In the wheel drive of a toy robot, a clutch spring needs a seat that turns with the axle and also serves as one of the axle's two bearings. The datum is the end face of a 6.6 mm clutch hub, which this part butts against; the spring, 12 mm outside and 10 mm inside, bears in the same plane with 16 N, rising to about 19 N as the clutch slips. The acetal case's inner wall stands 1.6 mm beyond the datum and has a 6.8 mm bore that begins with a 0.3 mm lead-in and ends at 5.8 mm, and at 6.1 mm a wheel or an axle head is clamped against the part. The axle is a 4 mm hexagon, pushed in from that side on one leg and through the hub on the other, and the bearing sees about 35 N at 60 rpm in grease. The yearly need is 100,000.

Flange, spigot and journal come as one PA6 moulding, because all three share the axle's centre. PA6 is tough and runs well in an acetal bore.

The 13 mm flange is 1.4 mm thick and takes the whole spring, yet stays 0.2 mm off the case. A ring 1.5 mm high rises inside the spring and centres it. The hub's end fits into the same ring, so hub and seat are centred before the axle goes through. The ring is round, so their hexagons must first be turned into line.

The journal is 6.6 mm across and runs the full depth of the case's bore. Less the bore's lead-in and the journal's own bevel, it bears over 3.8 mm, and 35 N gives 35 / (6.6 x 3.8) = 1.4 MPa. It ends 0.3 mm outside the case, so the clamped parts press on it and not on the case.

The hexagonal hole is 0.09 mm tight on the axle from 0.35 to 2.8 mm behind the datum. Beyond that it widens outward, but only to 3.97 mm, so the axle is pressed over the whole length between the lead-ins, though more lightly toward the mouth.

On the leg where the axle comes through the hub, it meets the tight end first. Without a lead-in there, each flat would stand 0.045 mm in the axle's way and be shaved. The hub tapers to 6.44 mm at this end, which leaves it 0.23 mm of play to each side in the ring, and the axle comes in as far off centre as the hub. So the hole is bevelled at the datum, to 4.6 mm across flats and 0.35 mm deep, which catches the axle up to 0.3 mm off centre. With the hub 0.23 mm off, the hexagons may still stand 3 degrees out of line; a bevel of 4.5 mm would allow only 1.

CAD program (build123d, mm):

```python
"""Spring seat. The datum, the hub's end face, is at z = -6.7; the case and the journal lie toward -z."""

import math
from build123d import *

DRAFT = 1.5
CASE_HALF = 9.8
CASE_WALL = 1.5
BEARING_END = 12.5
JOURNAL = 6.6
AXLE_AF = 4
HUB_END = BEARING_END + 0.3
CLUTCH_WEB = 0.3
CLUTCH_SPRING = {"wire": 1, "outer": 12, "active_coils": 2, "free_length": 11.3, "fitted_length": 7}
CLUTCH_SEAT = CLUTCH_WEB - CLUTCH_SPRING["fitted_length"]


def lean(depth, degrees=DRAFT):
    return abs(depth) * math.tan(math.radians(degrees))


def inset(outline, by):
    """The outline with each side moved inward, and its roundings to match."""
    p = [Vector(q[0], q[1]) for q in outline]
    turn = math.copysign(1, sum(a.cross(b).Z for a, b in zip(p, p[1:] + p[:1])))
    out = []
    for i, q in enumerate(outline):
        a, b = (Vector(0, 0, turn).cross(v).normalized() for v in (p[i] - p[i - 1], p[(i + 1) % len(p)] - p[i]))
        moved = p[i] + (a + b) * (by / (1 + a.dot(b)))
        out.append((moved.X, moved.Y, *(r and max(r - by * a.cross(b).Z * turn / (1 + a.dot(b)), 0.3) for r in q[2:])))
    return out


def share(rounding, side):
    """The part of a side that a corner's rounding takes: half at most, and no sliver is left."""
    return rounding / side if rounding < 0.45 * side else 0.5


def shares(outline):
    return [tuple(share(q[2], math.dist(q[:2], o[:2])) if len(q) > 2 else 0 for o in (outline[i - 1], outline[(i + 1) % len(outline)])) for i, q in enumerate(outline)]


def spans(points, cuts, closed=True):
    """Control points of the lines and corner curves along a polygon."""
    out = []
    for i, (p, (before, after)) in enumerate(zip(points, cuts)):
        k = (i + 1) % len(points)
        start = p + (points[k] - p) * after
        if before and after:
            out.append([p + (points[i - 1] - p) * before, p, start])
        if (closed or k) and after + cuts[k][0] < 0.999:
            out.append([start, points[k] + (p - points[k]) * cuts[k][0]])
    return out


def patched(rings, cuts, rounds):
    """A solid through rings of points, with rounded corners along and between the rings."""
    faces, columns = [], list(zip(*(spans(ring, cuts) for ring in rings)))
    for column in columns:
        rails = [spans(list(rail), rounds, closed=False) for rail in zip(*column)]
        for net in zip(*rails):
            corners = [net[0][0], net[0][-1], net[-1][-1], net[-1][0]]
            flat = len(net) == len(net[0]) == 2 and abs((corners[1] - corners[0]).cross(corners[2] - corners[0]).normalized().dot(corners[3] - corners[0])) < 1e-9
            faces.append(Face(Wire.make_polygon(corners)) if flat else Face.make_bezier_surface([list(rail) for rail in net]))
    for end in (0, -1):
        faces.append(Face(Wire([Edge.make_bezier(*c[end]) if len(c[end]) > 2 else Edge.make_line(*c[end]) for c in columns])))
    return Solid(Shell(faces))


def slab(outline, z0, z1, draft=DRAFT):
    """The outline on z0, drawn to z1 and narrowing on the way."""
    rings = [[Vector(q[0], q[1], z) for q in shape] for z, shape in ((z0, outline), (z1, inset(outline, math.copysign(lean(z1 - z0, abs(draft)), draft))))]
    return patched(rings, shares(outline), [(0, 0), (0, 0)])


def post(at, d, z0, z1, draft=1.0):
    """A round post or hole of diameter d on z0, narrowing toward z1."""
    base, height = Plane((*at, z0), x_dir=(0.6, 0.8, 0), z_dir=(0, 0, z1 - z0)), abs(z1 - z0)
    return Solid.make_cone(d / 2, d / 2 - height * math.tan(math.radians(draft)), height, base) if draft else Solid.make_cylinder(d / 2, height, base)


def turned(profile, at=Plane.XY):
    """A profile of (radius, height, rounding) turned about the plane's normal."""
    points = [at.from_local_coords((0, -q[0], q[1])) for q in profile]
    edges = [Edge.make_bezier(*s) if len(s) > 2 else Edge.make_line(*s) for s in spans(points, shares(profile))]
    return Solid.revolve(Face(Wire(edges)), 360, Axis(at.origin, at.z_dir))


def polygon(at, across_flats, sides=6):
    r = across_flats / 2 / math.cos(math.pi / sides)
    return [(at[0] + r * math.sin(2 * math.pi * k / sides), at[1] - r * math.cos(2 * math.pi * k / sides), 0) for k in range(sides)]


def cut(*shapes):
    add(shapes, mode=Mode.SUBTRACT, clean=False)


def join(*shapes):
    add(shapes, clean=False)


def funnel(at, d, mouth, way, deep=0.4):
    """The lead-in of a hole that runs that way from its mouth."""
    return post(at, d + 2 * deep + 0.2, mouth - 0.1 * way, mouth + (deep + 0.1) * way, 45)


def axle_seat(tight, mouth):
    """A hexagon that grips the axle at one end and opens toward its mouth."""
    return slab(polygon((0, 0), AXLE_AF - 0.09), tight, mouth, -0.5)


GEAR_END = CASE_HALF - CASE_WALL - 0.2


def journal(side):
    """The profile of the journal, from the back of the flange outward."""
    return [(r, side * z) for r, z in ((JOURNAL / 2, GEAR_END), (JOURNAL / 2 - 0.04, HUB_END - 0.4), (JOURNAL / 2 - 0.4, HUB_END), (0, HUB_END))]


r = CLUTCH_SPRING["outer"] / 2
spigot = [(JOURNAL / 2 + 0.1, CLUTCH_SEAT), (JOURNAL / 2 + 0.3, CLUTCH_SEAT + 1.5), (r - 1.4, CLUTCH_SEAT + 1.5), (r - 1.1, CLUTCH_SEAT)]
with BuildPart() as piece:
    join(turned([(0, CLUTCH_SEAT), *spigot, (r + 0.5, CLUTCH_SEAT), (r + 0.5, -GEAR_END), *journal(-1)]))
    cut(slab(polygon((0, 0), AXLE_AF - 0.09), CLUTCH_SEAT + 0.1, CLUTCH_SEAT - 2.8, 0), axle_seat(CLUTCH_SEAT - 2.8, -14), funnel((0, 0), AXLE_AF + 0.5, -HUB_END, 1, 0.2))
    cut(slab(polygon((0, 0), AXLE_AF + 1), CLUTCH_SEAT + 0.2, CLUTCH_SEAT - 0.4, 45))  # lead-in for an axle that comes through the hub, 4.6 across flats at the datum

result = piece.part
```
